A cart's lower shelf is a 1.5 mm steel floor, 360 mm wide, with upturned long rims. It hangs between two crossbars and needs an end piece at each side that closes it and rests on the bar.

Heights are from the bar's top face: the rims' upper edge is 2 mm above, the floor's underside 18 mm below. The bar is 25 mm wide, and its near side is 4.5 mm from the floor's end. Two M6 wing bolts screw into the bar from above, 17 mm from the floor's end and 130 mm to each side of the middle. Their places scatter by up to 1 mm.

Each end carries 120 N down. It also ties the cart's legs together, with up to 340 N along the shelf. Users take the shelf off by hand for transport. Outdoors; 20,000 a year.

One bent angle does both jobs: its web closes the shelf, and its flange lies on the bar. It is 2 mm DC01 steel, blanked, pierced and bent once, then welded to the floor and coated with it.

At 2 mm the flange's top is level with the rims. It reaches 25.5 mm out, so it covers 23 mm of the bar. The 2 mm inside bend radius stays clear of the bar in the 2.5 mm gap that the web leaves.

The web is 24 mm high and ends 4 mm below the floor, which gives the weld a land to sit on. The 340 N tie force acts about 18 mm above the floor and bends the web at only 26 MPa over its 360 mm width.

The bolt holes are 9 mm, 1.5 mm of room all round an M6 bolt, more than the scatter. The flange's free corners are rounded to 3 mm, because hands hold the shelf there.

The part in CadQuery (millimetres):

```python
"""Shelf end. An angle: the flange lies on the crossbar, and the web closes the shelf, with a land for the weld under the floor.
Origin in the middle of the width, on the web's outer face and level with the flange's top: 2 mm above the bar's top face and 2 mm out from the floor's end. x points out over the bar, z up."""

import cadquery as cq

LENGTH = 850
M8_CLEAR = 9
LEG_W = 40
LEG_X = LENGTH / 2 - 28
CROSSBAR = 25
CROSSBAR_X = LEG_X + (LEG_W - CROSSBAR) / 2
SHELF_WIDTH = 360
SHELF_RIM = 20
SHELF_FLANGE = 25.5
END_SHEET = 2
END_LAND, END_GAP = 4, 2.5  # land for the weld; room for the scatter of the frames
SHELF_HALF = CROSSBAR_X - CROSSBAR / 2 - END_GAP
WING_Y = 130
SIDES = (-1, 1)

t = END_SHEET
end = (
    cq.Workplane("XZ")
    .moveTo(-t, -SHELF_RIM - END_LAND)
    .lineTo(-t, -2 * t)
    .tangentArcPoint((2 * t, 2 * t))
    .lineTo(SHELF_FLANGE, 0)
    .lineTo(SHELF_FLANGE, -t)
    .lineTo(t, -t)
    .tangentArcPoint((-t, -t))
    .lineTo(0, -SHELF_RIM - END_LAND)
    .close()
    .extrude(SHELF_WIDTH / 2, both=True)
)
end = end.edges("|Z and >X").fillet(3)
end = (
    end.faces(">Z")
    .workplane(origin=(0, 0, 0))
    .pushPoints([(CROSSBAR_X - SHELF_HALF, s * WING_Y) for s in SIDES])
    .hole(M8_CLEAR)
)

result = end
```
